Datum: the rear end of a fork's prong, on its upper face.

- A robot's fork lifts trays from below with two prongs. This piece, one on each prong, carries the tray's rear edge and stops it from sliding back.
- The prong is 30 mm wide and 5 mm thick, with 5.5 mm holes 15 and 43 mm ahead of the datum.
- Under it are two more layers, 13 mm together. M5 screws come up through all of them and reach 7 mm above the prong.
- The tray's foot is 136 mm long. A lip at the prong's tip has its face 194 mm ahead of the datum. The tray's other supports are 4 mm above the prong.
- The tray may come down 2 mm out of place.
- A sudden stop pushes with 50 N.
- 120 a year.

The tray needs a seat, a wall and a way to find its place. One block does all three and also serves as the nut for the screws that hold the fork together.

I saw 6061 flat bar, 30 x 16 mm, to 70 mm, and mill the front. The seat is 4 mm high, level with the other supports, and 13 mm long. The wall stands 57 mm ahead of the datum, so tray and lip have 194 - 57 = 137 mm between them, 1 mm more than the tray.

The wall rises 12 mm above the seat, and its upper edge has a 3 mm lead-in. With the play, a tray that lands 2 mm off slides home.

The two M5 holes are tapped right through. The screws engage 7 mm, or 1.4 diameters. The 50 N push is small for two M5 screws.

The model, in CadQuery:

```python
"""Tray stop. The datum, the prong's rear end on its upper face, lies at y = -105, z = 0; ahead is -y."""

import cadquery as cq

PRONG_W = 30
PRONG_BACK = -105
PRONG_BOLTS = [(0, -148), (0, -120)]
RISER_L = 70
# takes a tray, or its foot, of 136 x 127 between stops, tip lips and side guides
NEST_L = 137
NEST_SEAT = 4
NEST_LEAD = 3
TRAY_STOP_T = 16
TRAY_BLOCK_W = 26
TRAY_BLOCK_LIP = 4
TRAY_BLOCK_TIP = -290

LIP_FACE = TRAY_BLOCK_W / 2 - TRAY_BLOCK_LIP
STOP_FACE = TRAY_BLOCK_TIP - LIP_FACE + NEST_L
START = PRONG_BACK - RISER_L

# The tray lies on the low part; the wall has a lead-in.
seat_and_wall = [
    (START, 0),
    (PRONG_BACK, 0),
    (PRONG_BACK, TRAY_STOP_T),
    (STOP_FACE + NEST_LEAD, TRAY_STOP_T),
    (STOP_FACE, TRAY_STOP_T - NEST_LEAD),
    (STOP_FACE, NEST_SEAT),
    (START, NEST_SEAT),
]

result = (
    cq.Workplane("YZ")
    .polyline(seat_and_wall)
    .close()
    .extrude(PRONG_W / 2, both=True)
    .faces(">Z")
    .workplane(origin=(0, 0, 0))
    .pushPoints(PRONG_BOLTS)
    .hole(5)
)
```
